Four small magnets turn side by side in an encoder, each read by its own sensor, and this part must keep each one's stray field from the other sensors while steadying three of the gears that carry them. The magnets are 1.5 mm thick and all lie at one level in 5.3 mm nylon bosses, one on the motor shaft at the centre and the others at (7.51, -6.30), (10.90, 2.09) and (0, 10.30) mm. It sits in a case 33.28 mm across, on three posts with M2 screws on a 13 mm radius at 47°, 160° and 265°, with a lid on top; it runs indoors, and 3,000 are needed a year.

Stray field is best caught by soft iron all round each magnet. A flat disc of DC01 steel does this, and at 1.5 mm it is exactly as thick as the magnets are long.

A flat part with seven holes needs no tool at this volume, so it is laser-cut and then zinc plated against rust. The three outer gear holes are reamed to 5.5 mm, because nylon bosses turn in them with 0.2 mm of play. The centre hole is 6 mm: that gear is carried by the motor shaft and must not touch.

The disc is 33.1 mm across and drops into the case with about 0.1 mm all round, which places the holes over the gear centres together with the screws. The narrowest metal is 2.45 mm, between the 2.2 mm screw holes and the rim.

The part in OpenSCAD (millimetres):

```openscad
// Encoder shield. Soft steel all round each magnet takes up its stray field, so that a sensor sees only its own; the idlers run in its holes.

$fn = 96;
eps = 0.01;

MODULE = 0.5;
TEETH = [20, 19, 17, 21];  // gears 1 to 4; their angles repeat after 19 x 17 x 21 turns
CASE_D = 36;
CASE_WALL = 1.3;
SHIELD_T = 1.5;
SHIELD_BORE = 6;
LID_D = CASE_D - 2 * CASE_WALL - 0.3;
BOSS_D = 5.3;
JOURNAL_PLAY = 0.2;
ENCODER_SCREWS = [for (a = [47, 160, 265]) 13 * [cos(a), sin(a)]];

function centres(a, b) = MODULE * (TEETH[a - 1] + TEETH[b - 1]) / 2 + 0.05;

function stepped(start, distance, angle) = start + distance * [cos(angle), sin(angle)];

// each from the gear that drives it, and the direction from there
GEAR_1 = [0, 0];
GEAR_2 = stepped(GEAR_1, centres(2, 1), -40);
GEAR_3 = stepped(GEAR_2, centres(3, 2), 68);
GEAR_4 = stepped(GEAR_1, centres(4, 1), 90);
IDLERS = [GEAR_2, GEAR_3, GEAR_4];

module hole(d, at = [0, 0]) {
    translate([at.x, at.y, -eps])
        cylinder(d = d, h = SHIELD_T + 2 * eps);
}

module shield() {
    difference() {
        cylinder(d = LID_D, h = SHIELD_T);
        for (at = ENCODER_SCREWS) hole(2.2, at);
        for (at = IDLERS) hole(BOSS_D + JOURNAL_PLAY, at);
        hole(SHIELD_BORE);
    }
}

shield();
```
